- Turns a 16 mm shaft when a cam presses on its roller, to trip a breaker by hand.
- Datum: the shaft's axis and the lever's mid-plane, lever level.
- Two 5 mm cross pins through shaft and hub, 5 mm each side of the mid-plane.
- Bought cam follower: roller 19 mm across and 11 mm wide, its middle 60 mm out and 3 mm below the shaft's axis. Its stud points at the shaft, with 10 mm plain at 8 mm diameter, then 10 mm of M8 thread.
- Load: 3,300 N down on the roller. Swing: 12.4° down.
- A 12 mm shaft runs lengthwise above the lever, its axis 17 mm up. It is necked to 9 mm from 17 mm on the roller's side to 11 mm on the other. A fixed lug that carries it crosses over the lever from 46 to 52 mm out on the roller's side, its underside 7 mm up.
- 1,200 a year.

The cam's 3,300 N acts 60 mm out, so this is a short, deep beam. It is cut by laser from 20 mm C45 plate, then drilled, tapped and reamed in a jig, in that order: an M8 tap is slightly over 8 mm and would score a finished seat. The 20 mm width leaves room for both pins and for good walls beside the stud.

The end face stands 54 mm out, which puts the roller's middle at 60 with its washer. The hole there is 25 mm deep. It starts with a reamed seat for the stud's plain part, so that bending is not taken by the thread.

The hub is 24 mm across: under the necked shaft it leaves 17 − 4.5 − 12 = 0.5 mm. From the hub the top edge slopes down to a 14 mm end, and so passes under the full shaft as well, and 1.8 mm under its lug. At the hub's edge the beam is about 22 mm deep; 3,300 N × 48 mm gives 99 MPa there. The hub's thin walls beside the pin holes carry more. They are 4 mm thick and their middles lie 20 mm apart, so 3,300 N × 60 mm pulls with 9,900 N on the upper one. The pin holes leave it 4 × (20 − 2 × 5) = 40 mm², which gives about 250 MPa on average. Normalised C45 plate of this thickness yields at 305 MPa, so the wall holds, by a factor of 1.2.

The model, in build123d:

```python
"""Trip lever. It lies level when the breaker is closed, with its roller under the cam. The stud's plain shank sits in a seat 8 H7, with the thread behind it."""

from math import cos, radians, sin
from build123d import *

SHAFT_Z = 33
SHAFT_D = 16
HUB_D = 24
LEVER_PIN = 5
LOCK_Z = 50
TRIP_ARM, TRIP_W, TRIP_TIP, TRIP_PINS, ROLLER_TAP = 60, 20, 14, (-5, 5), 25
ROLLER_D = 19
ROLLER_W = 11
ROLLER_STUD = 8
ROLLER_WASHER = 0.5
CAM_BASE = 10
CAM_GAP = 0.5
ROLLER_DROP, TRIP_END = SHAFT_Z - LOCK_Z + CAM_BASE + CAM_GAP + ROLLER_D / 2, TRIP_ARM - ROLLER_W / 2 - ROLLER_WASHER
CUT = Mode.SUBTRACT


def circles(plane, places, d):
    with BuildSketch(plane) as sketch:
        with Locations(*places):
            Circle(d / 2)
    return sketch.sketch


def polar(r, angle):
    return r * cos(radians(angle)), r * sin(radians(angle))


with BuildPart() as lever:
    hub, half = HUB_D / 2, TRIP_TIP / 2
    with BuildSketch(Plane.YZ):
        with BuildLine():
            ThreePointArc((0, -hub), (hub, 0), polar(hub, 98))
            Polyline(polar(hub, 98), (-TRIP_END, half - ROLLER_DROP), (-TRIP_END, -half - ROLLER_DROP), (0, -hub))
        make_face()
        Circle(SHAFT_D / 2, mode=CUT)
    extrude(amount=TRIP_W / 2, both=True)
    extrude(circles(Plane.XZ.offset(TRIP_END), [(0, -ROLLER_DROP)], ROLLER_STUD), -ROLLER_TAP, mode=CUT)
    with Locations(*[(u, 0) for u in TRIP_PINS]):
        Hole(LEVER_PIN / 2)

result = lever.part
```
